A coil inside a toy fish swings the tail, 15° each way and up to five times a second. You design the piece that ties coil to shaft. Distances are ahead of the vertical pivot axis, on the shaft's line.

The coil, 9 outside, 6 inside and 2 thick, is centred at 11.3 with its axis across the fish. Its two fine leads leave upwards and aft. Magnets, 4 across, enter its bore from both sides, so keep the bore free. The 1.5 mm steel shaft comes in from behind and ends at 6.1; its front 3 mm are knurled, 0.1 proud a side. A flat thrust face stands at 2.3; leave 0.3 to it and be able to rock against it. Rails from 2.3 to 4.3 lie 1.85 above and below the line. Stops at 5.3 stand 3.2 to each side and must catch you at 15°, with up to 9 N. Stay within 6.5 mm of the middle plane at full swing. It runs dry. Yearly quantity: 500,000.

The piece is a ring with an arm, injection moulded in ABS, which is light and takes glue. It parts on the ring's open face, and a slide forms the arm's end and the shaft's bore.

The ring is 11.2 mm across and 2.8 thick. Its seat is 9.2, so the coil has 0.1 a side for glue and stops on a lip 0.4 thick. The lip's bore is 8.2, well outside the coil's own. A notch at 40° lets the leads out.

The arm is 3.4 mm square. That leaves 0.15 to each rail and brings its side on the stops at 15°. It ends 2.6 ahead of the pivot in a nose rounded by 1.6, which can rock on the thrust face. The shaft is pressed into a blind bore, 1.49 across and 3.5 deep, with a small lead-in and almost 1 mm of plastic round it. The knurl cuts into the plastic and holds the shaft; the 0.01 of press alone would be lost in the bore's tolerance.

CAD program (CadQuery, mm):

```python
"""Coil holder, built from the coil's centre, 11.3 ahead of the pivot: X runs aft along the shaft's line, Y to the right, Z up.
coil_x and the other places along X count from the fish's nose, with the pivot at 52.3."""

import cadquery as cq

play = 0.1  # a side, where pieces nest or are glued
coil_x = 41
coil_d = 9
coil_t = 2
ring_d, holder_t, arm_w, arm_h, arm_x0, arm_r = 11.2, 2.8, 3.4, 3.4, 45.9, 1.6
lead_angle = 40
notch_h = 0.7
shaft_d = 1.5
shaft_x0 = 46.2
shaft_tight = 0.01
retainer_x = 50
pull_float = 0.3
arm_x1 = retainer_x - pull_float


def holder_outside():
    """A ring round the coil's axis, Y, with an arm that runs aft to the shaft. Its round nose meets the thrust face when the tail is pulled, at any angle."""
    web = cq.Workplane("XY").box(
        arm_x1 - arm_r - coil_x, holder_t, arm_h, centered=(False, True, True)
    )
    arm = (
        cq.Workplane("XY", origin=(arm_x0 - coil_x, 0, 0))
        .box(arm_x1 - arm_x0, arm_w, arm_h, centered=(False, True, True))
    )
    corners = cq.selectors.BoxSelector(
        (ring_d / 4, -holder_t, -ring_d / 2), (ring_d / 2, holder_t, ring_d / 2)
    )
    # leaves a lip for the coil to stop on
    opening = cq.Workplane("XZ").circle(coil_d / 2 - 0.4).extrude(holder_t, both=True)
    return (
        cq.Workplane("XZ")
        .circle(ring_d / 2)
        .extrude(holder_t / 2, both=True)
        .union(web)
        .edges("|Y")
        .edges(corners)
        .fillet(1.5)
        .union(arm)
        .faces(">X")
        .edges("|Z")
        .fillet(arm_r)
        .cut(opening)
    )


def holder_hollow():
    """The coil's seat, open to the right, and the notch for its leads."""
    radius = coil_d / 2 + play
    seat = (
        cq.Workplane("XY")
        .polyline([
            (0, -coil_t / 2),
            (radius, -coil_t / 2),
            (radius, holder_t / 2 - 0.3),
            (coil_d / 2 + 0.3, holder_t / 2),
            (0, holder_t / 2),
        ])
        .close()
        .revolve(360, (0, 0, 0), (0, 1, 0))
    )
    notch = (
        cq.Workplane("XZ", origin=(0, holder_t / 2, 0))
        .transformed(rotate=(0, 0, lead_angle))
        .rect(ring_d, 1, centered=(False, True))
        .extrude(notch_h)
    )
    return seat.union(notch)


def shaft_seat(mouth_x, floor_x, diameter):
    """A blind bore along X with a lead-in."""
    radius = diameter / 2
    return (
        cq.Workplane("XY")
        .polyline([
            (floor_x, 0),
            (mouth_x, 0),
            (mouth_x, radius + 0.15),
            (mouth_x - 0.3, radius),
            (floor_x, radius),
        ])
        .close()
        .revolve(360, (0, 0, 0), (1, 0, 0))
    )


def holder_bore():
    return shaft_seat(arm_x1 - coil_x, shaft_x0 - coil_x, shaft_d - shaft_tight)


result = holder_outside().cut(holder_hollow()).cut(holder_bore())
```
